- Links a steering knuckle to a suspension arm: one end swivels in a greased plastic socket for a 35 mm ball, the other is clamped in the knuckle.
- Datum: ball centre, positive toward the knuckle.
- Socket: wraps 33° past the ball's equator.
- Housing mouth: 30 mm throat, flaring at 40° a side to 32.1 mm at +14.5. The stud enters through it, nut end first, and must tilt 22° before touching.
- Boot collar: 19.7 mm bore, 6 mm long, to be kept between +23 and +29 while the stud turns in it.
- Knuckle: faces at +29 and +60.5; hole tapering 1:10, 20 mm at +35.5; draw-in up to 1.5 mm.
- Nut: M16 × 1.5, 12 mm high, 120 N m. The stud must be held from the nut's side; limit +85.5.
- Peaks: 6 kN across at the ball, 5 kN along, repeated.
- Wet and salty surroundings; 100,000 a year.

Bending governs. At the 17.5 mm waist, 16.8 mm from the centre, 6 kN gives 6,000 × 16.8/(π × 17.5³/32) = 192 MPa, before the fillet concentrates it. At the knuckle's near face, 29 mm from the centre, the 20.65 mm cone sees slightly more: 6,000 × 29/(π × 20.65³/32) = 201 MPa, before the hole's edge adds to it. So the stud is 42CrMo4, quenched and tempered, with a 3 mm fillet at the ball.

From the waist the neck widens at 18° a side, to lie along the 40° flare at 22° of tilt. A 23.5 mm shoulder stops the boot's collar at +23 and still passes the 30 mm throat. The collar turns on a plain 20.7 mm land, ground smooth.

The cone ends at +55.5 and the thread starts at +57.5, so the nut still reaches the knuckle after 1.5 mm of draw-in. An 8 mm hexagon socket, 6 mm deep in the tip, takes the holding key. A flat on the ball's pole leaves room for grease.

Cold heading forms the blank, shoulder and socket. The thread is rolled and the neck, an undercut, is turned. Ball, land and cone are ground after hardening.

The part in FreeCAD (millimetres):

```python
"""Ball stud."""

import math
import FreeCAD as App
import Part
from FreeCAD import Vector

BALL_D = 35
BALL_FLAT = -16.5  # a flat on the ball's pole leaves room for grease
NECK_D, NECK_FILLET, NECK_ANGLE = 17.5, 3, 18  # from its waist the neck grows as a cone to a shoulder and a plain land
SHOULDER_D, SHOULDER_W, SHOULDER_FILLET, BACK_ANGLE = 23.5, 0.7, 0.8, 45  # keeps the boot's collar on the land as the stud tilts
GAUGE_D, GAUGE_Z, CONE_TAPER = 20, 35.5, 1 / 10  # mates with the knuckle's seat: taper 1:10, 20 mm at the gauge line
CONE_Z = 28.5  # the cone runs on under the boot's collar, to the land
CONE_END, CONE_CHAMFER = 55.5, 0.8
THREAD_D, PITCH, THREAD_Z = 16, 1.5, 57.5  # M16 x 1.5 to ISO 261
TIP_Z, TIP_CHAMFER = 81.5, 1
KEY_AF, KEY_DEPTH = 8, 6  # an ISO 2936 hexagon key holds the stud while the lock nut is turned
KNUCKLE_NEAR = 29
EDGE = 0.4
COLLAR_ROOT = 24
BOOT_H = 30


def tan(degrees):
    return math.tan(math.radians(degrees))


def polar(radius, degrees):
    return radius * math.cos(math.radians(degrees)), radius * math.sin(math.radians(degrees))


def point(r, z):
    return Vector(r, 0, z)


def corner_arc(before, corner, after, radius):
    """Start, middle and end of the arc that rounds a corner between two lines."""
    to_before = (before - corner).normalize()
    to_after = (after - corner).normalize()
    half = to_before.getAngle(to_after) / 2
    bisector = (to_before + to_after).normalize()
    length = radius / math.tan(half)
    return (
        corner + to_before * length,
        corner + bisector * (radius / math.sin(half) - radius),
        corner + to_after * length,
    )


BALL_R = BALL_D / 2
LAND_D = GAUGE_D + CONE_TAPER * (GAUGE_Z - CONE_Z)
CONE_SMALL_D = GAUGE_D - CONE_TAPER * (CONE_END - GAUGE_Z)
ROLL_D = THREAD_D - 0.65 * PITCH  # the run-out keeps the diameter that the thread is rolled from
BLEND = math.degrees(math.acos((NECK_D / 2 + NECK_FILLET) / (BALL_R + NECK_FILLET)))
NECK_OFFSET = polar(BALL_R + NECK_FILLET, BLEND + NECK_ANGLE)[0] - NECK_FILLET
NECK_ROOT = polar(BALL_R, math.degrees(math.acos(NECK_OFFSET / BALL_R)) - NECK_ANGLE)
LAND_Z = KNUCKLE_NEAR - (BOOT_H - COLLAR_ROOT)
SHOULDER_Z = LAND_Z - SHOULDER_W
SHOULDER_BACK = (SHOULDER_D / 2 - NECK_ROOT[0] - (SHOULDER_Z - NECK_ROOT[1]) * tan(NECK_ANGLE)) / (tan(BACK_ANGLE) - tan(NECK_ANGLE))
NECK_END = (SHOULDER_D / 2 - SHOULDER_BACK * tan(BACK_ANGLE), SHOULDER_Z - SHOULDER_BACK)

pole = point(math.sqrt(BALL_R**2 - BALL_FLAT**2), BALL_FLAT)
shoulder = [(SHOULDER_D / 2, SHOULDER_Z), (SHOULDER_D / 2, LAND_Z), (LAND_D / 2, LAND_Z)]

# the ball, and the fillet that leads from it through the waist to the neck's cone
ball_end = point(*polar(BALL_R, BLEND))
neck_centre = point(*polar(BALL_R + NECK_FILLET, BLEND))
waist = neck_centre - point(NECK_FILLET, 0)
last = neck_centre + point(*polar(NECK_FILLET, 180 - NECK_ANGLE))
edges = [
    Part.Arc(pole, point(BALL_R, 0), ball_end).toShape(),
    Part.Arc(ball_end, waist, last).toShape(),
]

# the rounded corners of the neck and shoulder
corners = [point(*p) for p in [NECK_ROOT, NECK_END, *shoulder, (LAND_D / 2, CONE_Z)]]
radii = [NECK_FILLET, EDGE, EDGE, SHOULDER_FILLET]
for before, corner, after, radius in zip(corners, corners[1:], corners[2:], radii):
    start, middle, end = corner_arc(before, corner, after, radius)
    edges.append(Part.LineSegment(last, start).toShape())
    edges.append(Part.Arc(start, middle, end).toShape())
    last = end

# the land, cone and thread, and back along the axis
for r, z in [
    (LAND_D / 2, CONE_Z), (CONE_SMALL_D / 2, CONE_END),
    (ROLL_D / 2, CONE_END + CONE_CHAMFER), (ROLL_D / 2, THREAD_Z), (THREAD_D / 2, THREAD_Z),
    (THREAD_D / 2, TIP_Z - TIP_CHAMFER), (THREAD_D / 2 - TIP_CHAMFER, TIP_Z), (0, TIP_Z), (0, BALL_FLAT),
]:
    edges.append(Part.LineSegment(last, point(r, z)).toShape())
    last = point(r, z)
edges.append(Part.LineSegment(last, pole).toShape())

section = Part.Face(Part.Wire(edges))
stud = section.revolve(Vector(0, 0, 0), Vector(0, 0, 1), 360)

key_r = KEY_AF / 2 / math.cos(math.radians(30))
hexagon = Part.makePolygon([Vector(*polar(key_r, 60 * (i % 6)), TIP_Z) for i in range(7)])
key = Part.Face(hexagon).extrude(Vector(0, 0, -KEY_DEPTH))

result = stud.cut(key)
Part.show(result)
```
